Once a month the owner of a water chiller pulls out its dust filter, washes it and pushes it back, without tools. Design the piece that carries the mesh and closes the housing's front. Distances are in mm from the centre of the air intake, heights from the floor it slides on.
- The mesh is 170 x 248 x 0.4. 160 m³/h rises through it.
- The floor below has 24 openings, 4 across and 6 deep, with 5 mm bars between them, at pitches of 42 and 41.
- Guides stand 176.6 apart. The slot at the front is 3.4 high. A stop lies 127 behind the centre.
- Two fixed posts of 4 mm diameter, at 81.6 to each side and 143.4 behind, serve to hold the filter in.
- The cover's front is 176 ahead, bowed to R900, with its edge 17 high. A step in it, 106 wide narrowing to 86, rises to 33. The cover is 270 wide, has corners of R38 and leans in by 1.8° toward its top. The base's rim stands 3.3 behind its face, and the ledge under the rim 3.2.
- The base's side walls end 148 ahead. They draw in by 2° toward the bottom.
- The floor's front edge lies 156 ahead, over a width of 177. Ahead of it the space below is free.
- 4,000 a year.

Frame, front fascia and springs are one ABS moulding, formed over the mesh so that nothing comes apart in the wash.

The frame is 176 mm wide and 3 mm thick, which leaves 0.3 mm to each guide and 0.4 mm in the slot. It has six windows of 79 x 77 mm. Their 5 mm bars lie exactly over bars of the floor, so they block no further air. The mesh is held 3.5 mm deep along its edges.

Two prongs at the rear hold the filter. Each is 3 mm wide and has a nub 19 mm from its root, which must move 0.8 mm to pass its post. The strain is 3 x 3 x 0.8 / (2 x 19²) = 1%, which ABS can take every month, but not at a sharp corner. A sharp root can double the strain there to about 2%, near the yield of ABS. Each root therefore has a radius of 1.5 mm on the side toward the post, which is stretched, and 0.8 mm on the other, where the frame's corner leaves only 1 mm. These radii raise the strain only about 1.2 and 1.4 times, to 1.2% and 1.4%. The prongs are 0.4 mm clear of the floor, so they spring freely.

The fascia is 2.8 mm thick, thins to 2.0 mm at the top of the step in the cover and fills this step with a gap of 0.4 mm above and 0.55 mm at the sides. A 7 mm rib under it is the finger pull, out of sight. The root between frame and fascia is only R0.8, as more would sink the visible face.

CAD program (CadQuery, mm):

```python
"""Air filter. The centre of the air intake, on the floor, is at (0, -40, 47); the front is toward -y."""

import math
import cadquery as cq

SIDES = (-1, 1)
DRAFT = 1
RIB_R = 0.8
ROOT_R = 1.5
WIDTH = 270
DEPTH = 432
SKIRT_Z = 64
LEAN = 1.8
BOW_R = 900
CORNER_R = 38
NOTCH_LOW, NOTCH_HIGH, NOTCH_Z = 53, 43, 80
FLOOR_Z = 47
FASCIA_Y, FILTER_W, FILTER_T, MESH_T = -188, 176, 3, 0.4
TUBE_PITCH = 25
TUBES = 10
FIN_Y = -40
FIN_L = TUBES * TUBE_PITCH
FILTER_END = FIN_Y + FIN_L / 2 + 2
PRONG_X, PRONG_W, NUB_Y = FILTER_W / 2 - 2.5, 3, FILTER_END + 19  # the filter's detent


def plan(inset):
    """The outline of cover and base, bowed at both ends."""
    outline = cq.Sketch().rect(WIDTH - 2 * inset, DEPTH + 10)
    for s in SIDES:
        outline = outline.push([(0, s * (DEPTH / 2 - BOW_R))]).circle(BOW_R - inset, mode="i").reset()
    return outline.vertices().fillet(CORNER_R - inset).reset()


def notch(gap):
    """The step in the cover's front edge, which the filter's grip fills."""
    half = [(70, SKIRT_Z - 5), (70, SKIRT_Z - gap), (NOTCH_LOW - gap, SKIRT_Z - gap), (NOTCH_HIGH - gap, NOTCH_Z - gap)]
    outline = cq.Sketch().polygon([*half, *[(-x, z) for x, z in half[::-1]], half[0]])
    return outline.vertices("not(<X or >X)").fillet(7).reset()


def slab(inset, z, height, draft):
    """The plan from z over a height, drawn in by the draft."""
    end = plan(inset + abs(height) * math.tan(math.radians(draft)))
    return (
        cq.Workplane("XY", origin=(0, 0, z))
        .placeSketch(plan(inset), end.moved(cq.Location((0, 0, height))))
        .loft(ruled=True)
    )


def band(outer, inner, z, height, outer_draft, inner_draft):
    """A wall that follows the plan between two insets."""
    return slab(outer, z, height, outer_draft).cut(slab(inner, z, height, inner_draft))


def make_filter_mesh():
    return cq.Workplane("XY", origin=(0, FIN_Y, FLOOR_Z + FILTER_T - MESH_T)).box(
        FILTER_W - 6, FIN_L - 2, MESH_T, centered=(True, True, False)
    )  # the weave is left out


top = SKIRT_Z - 0.3
grip = band(0, 2.8, top, 20, LEAN, -DRAFT).intersect(
    cq.Workplane("XZ", origin=(0, FASCIA_Y, 0)).placeSketch(notch(0.4)).extrude(40)
)

# fascia
front = (
    cq.Workplane("XZ", origin=(0, FASCIA_Y - 0.3, FLOOR_Z))
    .transformed(rotate=(DRAFT, 0, 0))
    .rect(2 * WIDTH, 200)
    .extrude(100)
)
fascia = band(0, 2.8, top, FLOOR_Z - top, 2, 2).intersect(front)

# frame
windows = (
    cq.Workplane("XY", origin=(0, FIN_Y, FLOOR_Z))
    .rarray(84, 82, 2, 3)
    .rect(79, 77)
    .extrude(FILTER_T)
    .edges("|Z")
    .fillet(3)
)
plate = (
    cq.Workplane("XY", origin=(0, FILTER_END - DEPTH / 2, FLOOR_Z))
    .rect(FILTER_W, DEPTH)
    .extrude(FILTER_T)
    .intersect(cq.Workplane("XY", origin=(0, 0, FLOOR_Z)).placeSketch(plan(2)).extrude(FILTER_T))
    .cut(windows)
)
frame = (
    fascia.union(grip)
    .union(plate)
    .edges(cq.selectors.NearestToPointSelector((0, 4 - DEPTH / 2, FLOOR_Z + FILTER_T)))
    .fillet(RIB_R)  # more would sink the fascia
)

# spring prongs, clear of the floor
prongs = (
    cq.Workplane("XY", origin=(0, 0, FLOOR_Z + FILTER_T))
    .pushPoints([(s * PRONG_X, (FILTER_END + NUB_Y + 2) / 2) for s in SIDES])
    .rect(PRONG_W, NUB_Y + 2 - FILTER_END)
    .extrude(0.4 - FILTER_T)
)
nubs = (
    cq.Workplane("XY", origin=(0, 0, FLOOR_Z + FILTER_T))
    .pushPoints([(s * (PRONG_X - 1), NUB_Y) for s in SIDES])
    .circle(1.7)
    .extrude(0.4 - FILTER_T)
)
frame = frame.union(prongs.union(nubs))
for s in SIDES:
    for side, r in ((-1, ROOT_R), (1, RIB_R)):  # the side toward the post is stretched
        root = (s * (PRONG_X + side * PRONG_W / 2), FILTER_END, FLOOR_Z + FILTER_T / 2)
        frame = frame.edges(cq.selectors.NearestToPointSelector(root)).fillet(r)

# finger pull
pull_y = 10 - DEPTH / 2
pull = cq.Workplane("XY", origin=(0, pull_y, FLOOR_Z)).slot2D(70, 2.4).extrude(-7, taper=DRAFT)
frame = (
    frame.union(pull)
    .edges(cq.selectors.BoxSelector((-36, pull_y - 2, FLOOR_Z - 0.1), (36, pull_y + 2, FLOOR_Z + 0.1)))
    .fillet(RIB_R)
)

result = frame.cut(make_filter_mesh())
```
